This is the lowest panel of a cryopump's coldest array, held at 10 to 20 K. Air freezes on its underside, which faces the inlet. Its upper side carries a 2 mm layer of charcoal that the inlet must not see. Datum: the flat underside of the panel above, z = 0, up being away from the inlet.

- That panel is flat to about radius 24. A sleeve of radius 26 to 27 rises from it to z = 21, where a skirt starts and climbs outwards at 27° to radius 54.
- Four M3 screws on a 36.5 mm circle, at 45° to the axes, hold both panels to a cold copper block.
- The rim stays inside radius 49, so that gas reaches the panels above.
- Baffle bars lie below z = -12.
- High vacuum; warmed to 70 °C at intervals.
- 400 a year.

Heat from the rim has to reach the screws with hardly any rise in temperature, so the panel is OFHC copper, 0.6 mm thick. It is a round dish, spun on a mandrel and then nickel-plated. At 400 a year a press die is hard to pay for.

The middle is flat and lies against the panel above, with four 3.4 mm holes for the M3 screws. From radius 26 a skirt climbs outwards at 27°, parallel to the next skirt, so the gas passage keeps one width.

The rim ends at radius 45, about 9 mm inside the one above. Seen from the inlet, the skirt hides its whole upper side. That leaves a sloping band about 17 mm wide for the charcoal. The bend has a 1.5 mm inside radius, two and a half sheet thicknesses, which soft copper takes without thinning much.

CAD program (FreeCAD, mm):

```python
"""Cone cover."""

import FreeCAD as App
import Part
from FreeCAD import Vector
from math import cos, radians, sin, tan

CLEAR = {3: 3.4, 4: 4.5, 6: 6.6}
STATION2_PCD = 36.5
PANEL_T = 0.6
PANEL_R = 1.5
SLEEVE_R = 24.8
SLEEVE_TAPER = 2.2
CONE_PITCH = 16.5
SKIRT_SLOPE = 27
COVER_R = 45
SKIRT_R = SLEEVE_R + 2 * CONE_PITCH * tan(radians(SLEEVE_TAPER))


def polar(r, angle):
    return r * cos(radians(angle)), r * sin(radians(angle))


def circle_of(pcd, count, start=0):
    return [polar(pcd / 2, start + 360 * k / count) for k in range(count)]


STATION2_XY = circle_of(STATION2_PCD, 4, 45)


def rod(d, z0, z1):
    return Part.makeCylinder(d / 2, z1 - z0, Vector(0, 0, z0))


def holes(shape, places, d, z0, z1):
    return shape.cut([rod(d, z0, z1).translated(Vector(x, y, 0)) for x, y in places])


def spun(line, thickness):
    """Sheet laid on the outside of a mandrel line."""
    inner, outer = line(0), line(thickness)
    axis_end = Part.makeLine(outer[0].Vertexes[0].Point, inner[0].Vertexes[0].Point)
    rim_end = Part.makeLine(inner[-1].Vertexes[-1].Point, outer[-1].Vertexes[-1].Point)
    section = Part.Face(Part.Wire(inner + [rim_end] + outer[::-1] + [axis_end]))
    return section.revolve(Vector(0, 0, 0), Vector(0, 0, 1), 360)


def skirt_rise(r):
    return (r - SKIRT_R) * tan(radians(SKIRT_SLOPE))


def cover_line(out):
    """Edges of the cover's mandrel line in the XZ plane, moved outwards by out."""
    def outward(angle):
        return Vector(sin(radians(angle)), 0, -cos(radians(angle)))

    centre = Vector(SKIRT_R - PANEL_R * tan(radians(SKIRT_SLOPE / 2)), 0, PANEL_R)
    a, b, c = [centre + outward(angle) * (PANEL_R + out)
               for angle in (0, SKIRT_SLOPE / 2, SKIRT_SLOPE)]
    rim = Vector(COVER_R, 0, skirt_rise(COVER_R)) + outward(SKIRT_SLOPE) * out
    return [
        Part.makeLine(Vector(0, 0, -out), a),
        Part.Arc(a, b, c).toShape(),
        Part.makeLine(c, rim),
    ]


bolted = True

result = spun(cover_line, PANEL_T)
if bolted:
    result = holes(result, STATION2_XY, CLEAR[3], -PANEL_T, 0)

Part.show(result)
```
